An amber lamp marks the right front corner of an indoor vehicle, and its lens fills an opening in a 3 mm ABS cover while holding a 5 mm LED that runs at 15 mA; ten are needed a year. From the floor, the vehicle's middle and the front axle, the opening spans heights of 136 to 162 mm and 141 to 172 mm to the vehicle's own right, with upper corners of 3 mm radius and no edge below, as the cover ends at a height of 135.5 mm; the cover's bowed front lies 75 mm ahead of the axle at the middle and 61 mm ahead at the corner, where it turns with a radius of 30 mm into a side 182 mm out. Behind the opening, from 140 mm outward, a wheel arch of 88 mm radius stands about the axle, which is 76 mm high.

The lens has to follow a curved corner and let light through, which suits a print in amber resin.

Its faces run parallel to the cover's: 1.5 mm proud outside, so the lamp also shows from the side, and 2 mm beyond the wall inside, where the glue can form a fillet. The edges run straight fore and aft with 0.15 mm of play, so the lens goes in from the front.

The arch cuts into the space behind and comes out through the opening's lower outer corner. The lens is trimmed to clear it by 0.5 mm, so its face lacks that corner, about 9 mm wide and 5 mm high. The arch also places the LED. Its boss is 10 mm across and sits 148 mm out and 155 mm high, above the lens's middle. The boss's lowest rear point is then √(50² + 74²) = 89 mm from the axle, just clear. At mid-height the arch would cut it open. A hole 5.1 mm wide and 9 mm deep takes the LED from behind.

The part in build123d (millimetres):

```python
"""Marker lens right. The origin is on the floor in the vehicle's middle, 130 mm behind the front axle; x points to the vehicle's left, y to its rear and z up."""

import math
from build123d import *

WALL = 3
GAP = 0.5
WHEEL_R = 76
AXLE_Y = 130
ARCH_R = 88
ARCH_X = 140
DECK_PLAN = (182, -205, -30, 14, 4)
MARKER_X, MARKER_Z, MARKER_LED = (141, 172), (136, 162), (148, -180, 155)
HOOD_CORNER = 30
SEAM_Y = -104
PY = (0, 1, 0)
NY = (0, -1, 0)
SIDES = (1, -1)
ON_TOP, BELOW = (Align.CENTER, Align.CENTER, Align.MIN), (Align.CENTER, Align.CENTER, Align.MAX)
CUT = Mode.SUBTRACT


def seats(points, out):
    """Places whose z stands out of a face."""
    return [Plane(p, z_dir=out).location for p in points]


def bosses(points, out, d, height, mode=Mode.ADD):
    with Locations(*seats(points, out)):
        Cylinder(d / 2, height, align=ON_TOP, mode=mode)


def holes(points, out, d, depth, lead=0):
    """Holes into a face, with a lead-in chamfer or countersink of that depth."""
    with Locations(*seats(points, out)):
        Cylinder(d / 2, depth, align=BELOW, mode=CUT)
        if lead:
            Cone(d / 2, d / 2 + lead, lead, align=BELOW, mode=CUT)


def rear_face(y):
    """An upright plane across the robot, with x and z as they are; it extrudes forward."""
    return Plane.XZ.offset(-y)


def window(plane, at, w, h, r):
    with BuildSketch(plane) as sketch:
        with Locations(at):
            SlotOverall(max(w, h), min(w, h), rotation=90 * (h > w)) if 2 * r >= min(w, h) else RectangleRounded(w, h, r)
    return sketch.sketch


AXLES = (-AXLE_Y, AXLE_Y)


def bowed_plan(z, half, front, back, bow, back_bow, inset=0, draft=0):
    front, back = front + inset, back - inset
    fore, aft = (half - inset + (y - SEAM_Y) * math.tan(math.radians(draft)) for y in (front + bow, back - back_bow))
    with BuildSketch(Plane.XY.offset(z)) as sketch:
        with BuildLine():
            ThreePointArc((-fore, front + bow), (0, front), (fore, front + bow))
            Line((fore, front + bow), (aft, back - back_bow))
            ThreePointArc((aft, back - back_bow), (0, back), (-aft, back - back_bow))
            Line((-aft, back - back_bow), (-fore, front + bow))
        make_face()
        fillet(sketch.vertices(), HOOD_CORNER - inset)
    return sketch.sketch


def deck_prism(inset, z0, z1):
    with BuildPart() as part:
        extrude(bowed_plan(z0, *DECK_PLAN, inset), z1 - z0)
    return part.part


def arch_clearance():
    """What the wheel arches take out of the covers above them."""
    for s in SIDES:
        bosses([(s * (ARCH_X - GAP), y, WHEEL_R) for y in AXLES], (s, 0, 0), 2 * (ARCH_R + GAP), 60, CUT)


def make_marker_lens_left():
    outside, room = deck_prism(-1.5, *MARKER_Z), deck_prism(WALL + 2, *MARKER_Z)
    x, y, z = MARKER_LED
    with BuildPart() as part:
        add(outside)
        add(room, mode=CUT)
        extrude(window(rear_face(-165), (sum(MARKER_X) / 2, sum(MARKER_Z) / 2), MARKER_X[1] - MARKER_X[0] - 0.3, MARKER_Z[1] - MARKER_Z[0] - 0.3, 3), 50, mode=Mode.INTERSECT)
        bosses([(x, y, z)], NY, 10, 12)
        arch_clearance()
        holes([(x, y, z)], PY, 5.1, 9)
    return part.part


part = make_marker_lens_left()

result = mirror(part, Plane.YZ)
```
